Each pair of posts in a small printing press (two pairs a press, 2,000 posts a year) ties a bridge to the frame and guides a sliding block between them. From the floor of an 8 mm bore, 10 mm deep, in the frame's top edge, an M6 thread runs 15 mm down and the bridge's underside lies 72.5 mm up; the bridge is 12 mm thick with a 5.3 mm hole, and an M5 nut 4.7 mm high and a dome nut threaded 6 mm deep go on top. The block has an 8.5 mm hole and comes down to 24.8 mm above that floor, a spring with an 8.8 mm bore fills the space below it, and the post carries up to 1.25 kN of tension with some side load, indoors and greased.

Tension and side load are kept apart. A 7.96 mm spigot fills the frame's bore and takes the bending, while the M6 foot below it only pulls. The foot is 12 mm long and has a 4.6 mm relief, so the shoulder seats fully on the bore's floor.

Free-cutting steel suits a turned part with two threads; it is blackened and greased. The guide is 8 mm across, which gives the block 0.5 mm of play. At 72.5 mm it steps down to M5, so the bridge sits on a shoulder. The M5 end stands 9.8 mm above the bridge, enough for both nuts without bottoming in the dome. Its 14.2 mm² is the weakest section: 1,250 / 14.2 = 88 MPa.

Two flats, 7 mm across and 5 mm long, take a spanner. They lie 12.5 to 17.5 mm up, under the spring, where the block never runs.

CAD program (CadQuery, mm):

```python
"""Post. Its lower shoulder is on z = 0."""

import cadquery as cq

PLATE_H = 48
BRIDGE_H = 12
BRIDGE_Z = 110.5
M5 = 5
M6 = 6
SLIP = 0.02  # play of a slip fit
EDGE, LEAD_IN = 0.3, 0.7  # the spigot's rise above its bore, and the chamfer on the ends of threads
ROD_D = 8
ROD_OUT = 9.8  # thread that stands out for the two nuts
POST_SEAT, SPIGOT_D = 10, ROD_D - 2 * SLIP  # a bore in the plate's edge takes the post's bending
POST_Z = PLATE_H - POST_SEAT
POST_L = BRIDGE_Z - POST_Z
POST_TOP = POST_L + BRIDGE_H + ROD_OUT
POST_FOOT = 12
RELIEF_D, RELIEF_W = 4.6, 2
POST_AF, POST_FLAT_L, POST_FLAT_Z = 7, 5, POST_SEAT + 5  # spanner flats inside the spring

post = (
    cq.Workplane("XY")
    .circle(SPIGOT_D / 2)
    .extrude(POST_SEAT + EDGE)
    .faces(">Z")
    .workplane()
    .circle(ROD_D / 2)
    .extrude(POST_L - POST_SEAT - EDGE)
    .faces(">Z")
    .workplane()
    .circle(M5 / 2)
    .extrude(POST_TOP - POST_L)
    .faces("<Z")
    .workplane()
    .circle(RELIEF_D / 2)
    .extrude(RELIEF_W)
    .faces("<Z")
    .workplane()
    .circle(M6 / 2)
    .extrude(POST_FOOT - RELIEF_W)
    .faces("<Z or >Z")
    .edges()
    .chamfer(LEAD_IN)
)

flats = (
    cq.Workplane("XY", origin=(0, 0, POST_FLAT_Z))
    .rarray(POST_AF + ROD_D, 1, 2, 1)
    .box(ROD_D, ROD_D, POST_FLAT_L)
)

result = post.cut(flats)
```
